Please design the outer cover for a bench liquid dispenser, 500 a year. It hides the drives and electronics, gets splashed with buffer and is wiped with dilute bleach.

Origin: the base's front left corner on the bench; x right, y back, z up.

- The base deck is at z 28.5. A flat panel closes the rear at y 277; its four tabs take M4 screws through the cover's sides at y 267, z 45 and 162.
- The cover is held from behind through a plate whose front face is y 152, with holes at (x, z) 75/80, 140/70, 300/98 and 400/98.
- A touch screen needs a 118 x 87.5 window. Its glass lies 25° from level, rising to the rear, centred at 348/185/162.
- A pump flange, x 10 to 102 and z 100 to 162, enters from the front.
- Guide rods sweep x 65 to 411 below z 46.5. They bear a plate carrier; its lever, and the fixed pin that opens it, pass through the same slot up to z 60, left of x 274.
- A lifting arm fills x 187 to 207.5, z 46 to 138. A separate cover closes the slot beside it, out to x 261 and up to z 158.
- The power plug and the rocker switch below it need the right side open from y 231 to the rear, z 81 to 125.
- A USB socket faces the front at 252.8/239/183, behind the cover's wall, on two M3 screws 29 apart.
- A tube hook is held on the left side by two M3 screws at y 145.5, z 48.5 and 60.5.

One shell has to carry stepped front walls, a sloping screen and several openings without seams for liquid to enter. That decides for injection moulding in PC-ABS, although 500 a year is few for so large a mould.

The mould opens along the depth, so the rear is open and the 3 mm walls lean 0.6°. A slide forms the open bottom. The six screw holes in the sides lie across the mould's opening, so they are drilled afterwards. The front openings lean 3° where the mould's halves shut on each other; the USB socket's, in a single flat wall, leans 1°.

The pump opening leaves at least 1.3 mm round the flange. Right of x 278 the slot over the guide rods tops out at z 48, more than 1 mm above them; further left it is higher.

Four cored bosses reach back from the front walls to y 152, each with a pilot for a thread-forming screw. The longest has a stepped core and takes a longer screw.

Round the window a bevel sinks 4.5 mm. Behind it a flat land 3.3 mm wide stands 2 mm off the glass, which leaves room for a compressed foam seal.

The model, in CadQuery:

```python
"""Housing."""

import math
import cadquery as cq

FRONT = (0, -1, 0)
REAR = (0, 1, 0)
LEFT = (-1, 0, 0)
RIGHT = (1, 0, 0)
CLEARANCE = {2.5: 2.9, 3: 3.4, 4: 4.5}
SHUT_OFF = 3  # the lean of openings and steps where the halves of a mould shut on each other


def seats(way, level, *points):
    """Places on a face that looks along way; the points are given in the two other axes, in the order x, y, z."""
    k = [abs(v) for v in way].index(1)
    return [cq.Location(cq.Plane((*p[:k], level, *p[k:]), normal=way)) for p in points]


def moved(frame, places):
    return [frame * place for place in places]


def lean(run, angle):
    return run * math.tan(math.radians(angle))


def tilted(angle):
    """The upward direction, tipped toward the front."""
    return (0, -math.sin(math.radians(angle)), math.cos(math.radians(angle)))


WIDTH, DEPTH, HEIGHT = 425, 277, 203
BASE_TOP = 28.5
WALL, SHELL_DRAFT = 3, 0.6  # the walls lean in toward the front for the mould
SHELL_BOTTOM = BASE_TOP + 0.8  # clear of the cast deck
FLANK_LEFT, FLANK_RIGHT, SHOULDER_Z, SHOULDER_R, TUCK = -5, 432, 120, 2000, 2.3  # below the shoulder the sides tuck in toward the base
LEFT_WALL_Y, BAY_WALL_Y, FRONT_WALL_Y = 130, 110.5, 119
BAY_LEFT, BAY_RIGHT, DECK_RIGHT, DECK_TOP, DECK_FALL = 107, 206, 272, 177, 1
TOWER_LEFT, USB_WALL_Y, CREST_Y = 222, 236, 248
DECK = cq.Plane((0, DEPTH, DECK_TOP), RIGHT, tilted(DECK_FALL))
BEVEL_BLEND, BROW_BLEND, COVE = 8, 2.5, 2.5
SLOT_TOP, ROD_SLOT_TOP, SLOT_STEP = 61.5, 48, 278  # the carrier's way under the front walls
BAND_TOP, BAND_DEPTH = 76, 0.7  # the foot of the wall left of the arm is set back
ARM_SLOT_LEFT, ARM_SLOT_TOP, COVER_STEP, COVER_RIGHT, COVER_TOP = 186, 141, 222, 261, 158
SCREEN_SLOPE = 25
SCREEN = cq.Plane((348, 181.5, 170), RIGHT, tilted(SCREEN_SLOPE))
WINDOW, BEVEL, BEVEL_DEPTH, WINDOW_LIP = (118, 87.5), (138, 109), 4.5, 2
WINDOW_LAND = 3.6  # flat under the lip, for the gasket
USB_X, USB_Z, USB_PITCH = 252.8, 183, 29
POWER_NOTCH = (231, 81, 125)  # front, bottom and top of the opening in the right side
BOSS_D, BOSS_PILOT, BOSS_STEP = 8.4, 3.4, 13  # for 4.2 thread-forming screws
HOUSING_BOSSES = [(75, 80, LEFT_WALL_Y), (300, 98, FRONT_WALL_Y), (400, 98, FRONT_WALL_Y), (140, 70, BAY_WALL_Y)]
HOOK_Y, HOOK_Z, HOOK_SHEET = 135, 54.5, 2
HOOK = (
    cq.Location((FLANK_LEFT + lean(SHOULDER_Z - HOOK_Z, TUCK), DEPTH, HOOK_Z))
    * cq.Location((0, 0, 0), (0, 0, 1), SHELL_DRAFT)
    * cq.Location((0, 0, 0), (0, 1, 0), -TUCK)
    * cq.Location((0, HOOK_Y - DEPTH, 0))
)
HOOK_SEATS = seats(LEFT, -HOOK_SHEET, (10.5, -6), (10.5, 6))
FLANK_SCREW = 10
FLANK_TABS = [
    cq.Location(cq.Plane(
        (x - way * lean(SHOULDER_Z - z, tuck), DEPTH, z),
        FRONT,
        (way * math.cos(math.radians(tuck)), 0, -math.sin(math.radians(tuck))),
    ))
    for x, way in ((FLANK_LEFT, -1), (FLANK_RIGHT, 1))
    for z, tuck in ((45, TUCK), (162, 0))
]
FLANK_SEATS = [tab * cq.Location((FLANK_SCREW, 0, -lean(FLANK_SCREW, SHELL_DRAFT))) for tab in FLANK_TABS]
BULKHEAD_Y = 152
FRONT_USB = cq.Location(cq.Plane((USB_X, USB_WALL_Y + WALL, USB_Z), RIGHT, FRONT))
FRONT_USB_SEATS = [FRONT_USB * cq.Location((s * USB_PITCH / 2, 0, WALL)) for s in (-1, 1)]


def placed(workplane, face):
    """A flat face, drawn about the origin, laid on a workplane."""
    return workplane.newObject([face.moved(cq.Location(workplane.plane))])


def sketch(axis, level, points):
    """An outline square to an axis, in the two other axes; a third number rounds that corner."""
    plane, origin = {"x": ("YZ", (level, 0, 0)), "y": ("XZ", (0, level, 0)), "z": ("XY", (0, 0, level))}[axis]
    face = cq.Face.makeFromWires(cq.Wire.makePolygon([cq.Vector(p[0], p[1], 0) for p in points], close=True))
    for u, v, radius in [p for p in points if len(p) == 3 and p[2] > 0]:
        corner = min(face.Vertices(), key=lambda c: math.hypot(c.X - u, c.Y - v))
        face = face.fillet2D(radius, [corner])
    return placed(cq.Workplane(plane, origin=origin), face)


def rect(u0, u1, v0, v1, radius=0):
    return [(u0, v0, radius), (u1, v0, radius), (u1, v1, radius), (u0, v1, radius)]


def screen_outline(width, height, radius, offset=0):
    """A rounded rectangle about the middle of the screen."""
    face = cq.Face.makePlane(height, width)
    return placed(cq.Workplane(SCREEN).workplane(offset=offset), face.fillet2D(radius, face.Vertices()))


def inset(points, by):
    """The outline moved inward all round, with its corner radii."""
    corners = [cq.Vector(*p[:2]) for p in points]
    runs = [(b - a).normalized() for a, b in zip(corners, corners[1:] + corners[:1])]
    sense = math.copysign(1, sum(a.cross(b).z for a, b in zip(corners, corners[1:] + corners[:1])))
    moved_points = []
    for point, corner, before, after in zip(points, corners, runs[-1:] + runs, runs):
        along = before + after
        step = sense * by / (1 + before.dot(after))
        radius = point[2] - by * math.copysign(1, sense * before.cross(after).z) if point[2:] and point[2] else 0
        moved_points.append((corner.x - along.y * step, corner.y + along.x * step, radius))
    return moved_points


def loft(*wires):
    return cq.Workplane(obj=cq.Solid.makeLoft(list(wires), True))


def splined(outline):
    """The rim of an outline, with its round corners as splines."""
    return cq.Wire.assembleEdges([
        e.transformGeometry(cq.Matrix()) if e.geomType() == "CIRCLE" else e
        for e in outline.val().outerWire().Edges()
    ])


def prism(axis, start, end, points, draft=0):
    """Extrudes an outline from start to end; with draft it narrows toward the end, with a negative one it widens."""
    if draft:
        return loft(
            splined(sketch(axis, start, points)),
            splined(sketch(axis, end, inset(points, lean(abs(end - start), draft)))),
        )
    return sketch(axis, start, points).extrude(start - end if axis == "y" else end - start)


def below(plane, depth=0):
    """All the room that lies more than depth under a plane."""
    return cq.Workplane(plane).workplane(offset=-depth).rect(2000, 2000).extrude(-1000)


def peg(places, d, length, start=0, draft=0):
    """A round feature that begins start below each place and goes down by length."""
    top, down = cq.Vector(0, 0, -start), cq.Vector(0, 0, -1)
    if draft:
        solid = cq.Solid.makeCone(d / 2, d / 2 - lean(length, draft), length, top, down)
    else:
        solid = cq.Solid.makeCylinder(d / 2, length, top, down)
    return cq.Workplane().newObject([solid.moved(place) for place in places])


def slope_z(y, depth=0):
    """Height of the screen's face, or of a face that lies depth under it."""
    return SCREEN.origin.z + lean(y - SCREEN.origin.y, SCREEN_SLOPE) - depth / math.cos(math.radians(SCREEN_SLOPE))


def side_x(y, at_rear, way):
    """A side wall leans in toward the front, for the mould."""
    return at_rear + way * lean(DEPTH - y, SHELL_DRAFT)


def flanks(low, t=0):
    """The housing's section at its open rear, or one that lies t inside it; it runs on past the top."""
    left, right, tuck = FLANK_LEFT + t, FLANK_RIGHT - t, lean(SHOULDER_Z - low, TUCK)
    return [(left + tuck, low), (right - tuck, low), (right, SHOULDER_Z, SHOULDER_R - t), (right, HEIGHT + 10), (left, HEIGHT + 10), (left, SHOULDER_Z, SHOULDER_R - t)]


def edges_on(part, test):
    return part.edges().filter(lambda e: all(test(e.positionAt(t)) for t in (0, 0.5, 1)))


def on_bevel_rim(place):
    p = SCREEN.toLocalCoords(place)
    return abs(p.z) < 0.1 and abs(p.x) < BEVEL[0] / 2 + 2 and abs(p.y) < BEVEL[1] / 2 + 2


def usb_cove(rear):
    """The blend from the deck up into the walls of the USB socket's step; it runs out just under their faces."""
    left, front, right, sunk = TOWER_LEFT + 0.1, USB_WALL_Y + 0.1, DECK_RIGHT + 1, 0.1
    cove = (
        prism("z", DECK_TOP - 2, DECK_TOP + 3, rect(left - 4, right, front - 4, rear))
        .intersect(below(DECK, sunk))
        .union(prism("z", DECK_TOP - 2, DECK_TOP + 4, [(side_x(rear, left, 1), rear), (side_x(front, left, 1), front, 2.4), (right, front), (right, rear)]))
    )
    return edges_on(cove, lambda p: abs(DECK.toLocalCoords(p).z + sunk) < 0.01 and p.x > left - 1 and p.y > front - 1).fillet(COVE)


def housing_body(t=0):
    """The housing's outer form, or the room that lies t inside it. It runs on past the open bottom and rear."""
    rear, low = DEPTH + 10, 10

    def before_rear(edge):
        return edge.positionAt(0.5).y < rear - 1

    between_flanks = prism("y", rear, 0, flanks(low - 10, t - lean(rear - DEPTH, SHELL_DRAFT)), SHELL_DRAFT)

    deck = prism("z", low, HEIGHT, [
        (-20, rear), (-20, LEFT_WALL_Y + t), (BAY_LEFT + t, LEFT_WALL_Y + t, 1.5 + t), (BAY_LEFT + 0.3 + t, BAY_WALL_Y + t, 5 - t),
        (BAY_RIGHT - t, BAY_WALL_Y + t, 5 - t), (BAY_RIGHT + 0.2 - t, FRONT_WALL_Y + t, 1.5 + t), (DECK_RIGHT - t, FRONT_WALL_Y + t, 5 - t), (DECK_RIGHT + 1.7 - t, rear),
    ]).intersect(between_flanks)
    deck = edges_on(deck, lambda p: p.x < 10 and abs(p.y - LEFT_WALL_Y - t) < 0.01).fillet(5 - t)
    deck = deck.intersect(below(DECK, t))
    deck = edges_on(deck, lambda p: p.z > DECK_TOP - 10).filter(before_rear).fillet(4 - t)

    crest = slope_z(CREST_Y)
    rise = (HEIGHT - crest) / (DEPTH - CREST_Y)
    tower = (
        prism("x", TOWER_LEFT - 5, FLANK_RIGHT + 5, [
            (FRONT_WALL_Y + t, low), (rear, low), (rear, crest + rise * (rear - CREST_Y) - t), (CREST_Y + 0.26 * t, crest - 0.98 * t, 90 - t),
            (FRONT_WALL_Y + t, slope_z(FRONT_WALL_Y + t, t), 22 - t),
        ])
        .intersect(prism("z", low, HEIGHT + 5, [(side_x(rear, TOWER_LEFT + t, 1), rear), (side_x(0, TOWER_LEFT + t, 1), 0), (FLANK_RIGHT + 5, 0), (FLANK_RIGHT + 5, rear)]))
        .intersect(between_flanks)
    )
    tower = (
        edges_on(tower, lambda p: p.x > WIDTH - 10)
        .filter(lambda e: before_rear(e) and e.BoundingBox().zlen > 0.5)
        .fillet(8 - t)
    )
    # the step in front of the USB socket
    step = prism("z", low, HEIGHT + 5, [
        (TOWER_LEFT - 10, 0), (side_x(0, DECK_RIGHT - 2 + t, 1), 0), (side_x(USB_WALL_Y, DECK_RIGHT - 2 + t, 1), USB_WALL_Y + t, 0.8 + t), (TOWER_LEFT - 10, USB_WALL_Y + t),
    ]).cut(below(cq.Plane((0, DEPTH, DECK_TOP - 8 - t), RIGHT, tilted(DECK_FALL))))
    tower = tower.cut(step)
    brow = edges_on(tower, lambda p: p.x < DECK_RIGHT + 5 and p.z > max(slope_z(min(p.y, USB_WALL_Y - 6), t) - 0.1, DECK_TOP - 14 - t))
    post = tower.edges("|Z").filter(lambda e: e.Center().x < TOWER_LEFT + 6 and abs(e.Center().y - USB_WALL_Y - t) < 0.1)
    tower = (
        brow.filter(lambda e: before_rear(e) and e.positionAt(0.5).y > 180)
        .add(post)
        .fillet(WALL / 2 if t else BROW_BLEND)
    )

    land = 2 * WINDOW_LAND * t / WALL
    body = deck.union(tower).cut(loft(
        screen_outline(BEVEL[0] + 2.2 + land / 2, BEVEL[1] + 2.4 + land / 2, 9, 0.5 - t).val().outerWire(),
        screen_outline(WINDOW[0] + land, WINDOW[1] + land, 1.5 + land / 2, -BEVEL_DEPTH - t * WINDOW_LIP / WALL).val().outerWire(),
    ))
    if not t:
        body = edges_on(body, on_bevel_rim).fillet(BEVEL_BLEND).union(usb_cove(rear))
    return body


def front_opening(wall, points):
    """A way through the stepped front walls. It has this outline at that wall's face, and narrows toward the rear."""
    front = BAY_WALL_Y - 2
    return prism("y", front, LEFT_WALL_Y + 8, inset(points, -lean(wall - front, SHUT_OFF)), SHUT_OFF)


def under_housing():
    return prism("x", -20, WIDTH + 20, [(100, 0), (DEPTH, 0), (DEPTH, SHELL_BOTTOM), (100, SHELL_BOTTOM + lean(DEPTH - 100, 0.5))])


def housing_openings():
    """What the mould's front half and its slide cut out of the shell: the openings in the front walls and the open bottom."""
    return (
        front_opening(FRONT_WALL_Y, [
            (11.5, 15), (415, 15), (415, ROD_SLOT_TOP, 4), (SLOT_STEP, ROD_SLOT_TOP, 4), (SLOT_STEP, SLOT_TOP, 4), (COVER_RIGHT, SLOT_TOP, 2), (COVER_RIGHT, COVER_TOP, 3),
            (COVER_STEP, COVER_TOP, 3), (COVER_STEP, ARM_SLOT_TOP + 1.5, 6), (ARM_SLOT_LEFT, ARM_SLOT_TOP + 1.5, 2), (ARM_SLOT_LEFT, SLOT_TOP, 2), (11.5, SLOT_TOP, 4),
        ])
        .union(front_opening(LEFT_WALL_Y, [
            (8.5, 98, 5), (104, 98, 3), (104, 114, 1.5), (117, 114, 1), (117, 126, 2), (130, 126, 4.4), (130, 135, 4.4), (117, 135, 2), (117, 144, 2), (104, 144, 1.5),
            (104, 163.5, 2), (8.5, 163.5, 2),
        ]))
        .union(prism("y", BAY_WALL_Y - 1, BAY_WALL_Y + BAND_DEPTH, rect(BAY_LEFT - 2, ARM_SLOT_LEFT + 3, SLOT_TOP - 3, BAND_TOP), 3))
        .union(under_housing())
        .union(prism("y", USB_WALL_Y - 2, USB_WALL_Y + WALL + 1, rect(USB_X - 10.5, USB_X + 10.5, USB_Z - 4.5, USB_Z + 4.5, 3), 1))
        .union(peg(FRONT_USB_SEATS, CLEARANCE[3], WALL + 2, -1))
    )


def power_notch():
    front, bottom, top = POWER_NOTCH
    flare = lean(DEPTH + 1 - front, SHUT_OFF)
    return prism("x", FLANK_RIGHT - 10, FLANK_RIGHT + 4, [(front, bottom, 3), (DEPTH + 1, bottom - flare), (DEPTH + 1, top + flare), (front, top, 3)])


def housing_window():
    return screen_outline(WINDOW[0] + 0.6, WINDOW[1] + 0.6, 1.5).extrude(-BEVEL_DEPTH - WINDOW_LIP - 1)


def screw_boss(housing, x, z, wall):
    """A cored boss from a front wall back to the bulkhead."""
    housing = housing.union(peg(seats(FRONT, wall - 1, (x, z)), BOSS_D + 0.6, BULKHEAD_Y - wall + 1, draft=0.6))
    mouth, step = seats(REAR, BULKHEAD_Y, (x, z)), BOSS_STEP if wall < FRONT_WALL_Y else 0
    housing = housing.cut(peg(mouth, BOSS_PILOT + 0.1, BULKHEAD_Y - wall - step, step, draft=0.5))
    if step:  # the longest boss has a stepped core, and a longer screw
        housing = housing.cut(peg(mouth, 4.8, step, draft=0.5))
    return housing


def housing_moulding():
    hollows = housing_body(WALL).add(housing_openings()).add(housing_window()).add(power_notch())
    housing = housing_body().cut(hollows).cut(below(cq.Plane((0, DEPTH, 0), RIGHT, FRONT)))
    for x, z, wall in HOUSING_BOSSES:
        housing = screw_boss(housing, x, z, wall + WALL)
    return housing


housing = (
    housing_moulding()
    .cut(peg(moved(HOOK, HOOK_SEATS), CLEARANCE[3], HOOK_SHEET + WALL + 1.5))
    .cut(peg(FLANK_SEATS, CLEARANCE[4], WALL + 2, -1))
)

result = cq.Workplane(obj=housing.val().fix())
```
